Under a diffusion pump's boiler, a hot platen heater is surrounded by a part that shields it and carries the outer skirt. Heights run down from the heater's seat, angles from the sight glass.

- Boiler plate: stainless, 197 mm diameter; this part is fixed to its underside at the edge.
- Heater: 178 mm diameter.
- A 6.35 mm cooling tube lies on the plate round the heater, 193.6 mm across its outside, and reaches 6.5 mm down. Its two ends leave outward, crossing this part within 11 mm of the points at 19.5° to either side.
- Three 10 mm stand-offs for the skirt are fixed to this part at 19 mm down, at 94°, 184° and 274°. The skirt weighs about 0.5 kg.
- Several hundred degrees, in air. 400 a year.

The room is narrow: the cooling tube's outside is 193.6 mm and the plate's edge 197 mm. A ring of 1.5 mm sheet, flush with the plate, has a 194 mm bore and clears the tube by 0.2 mm. A 2 mm ring would foul it.

It is 304, like the plate, so that it can be stitch welded there and stands the heat without scaling away.

The height is 25 mm, because the stand-offs reach down to 24 mm and need wall behind them. Two notches, 24 mm wide and 8 mm high, let the tube's ends out with 1.5 mm to spare below. Their corners have 2 mm radii.

The strip is laser cut flat with its notches, then rolled and seam welded. The ring can be slipped over the tube after that is in place, as the notches are open at the edge.

CAD program (FreeCAD, mm):

```python
"""Heater shield, drawn upside down: z = 0 is the heater's seat, and +z runs down from it. The sight glass is at 270 degrees."""

import FreeCAD as App
import Part
from FreeCAD import Vector

BODY_R = 98.5
FRONT = 270
NOTCH_R = 2
SHIELD_T, SHIELD_H, SHIELD_NOTCH, SHIELD_NOTCH_AZ = 1.5, 25, (24, 8), 19.5  # a ring round the heater that carries the skirt
Z = Vector(0, 0, 1)


def ring(outside, bore, height):
    return Part.makeCylinder(outside / 2, height).cut(Part.makeCylinder(bore / 2, height))


width, height = SHIELD_NOTCH
notch = Part.makeBox(10, width, 2 * height, Vector(BODY_R - 5, -width / 2, -height))
radial_edges = [e for e in notch.Edges if abs(e.CenterOfMass.x - BODY_R) < 0.001]
notch = notch.makeFillet(NOTCH_R, radial_edges)

shield = ring(2 * BODY_R, 2 * (BODY_R - SHIELD_T), SHIELD_H)
for side in (1, -1):
    shield = shield.cut(notch.rotated(Vector(0, 0, 0), Z, FRONT + side * SHIELD_NOTCH_AZ))

result = shield
Part.show(result)
```
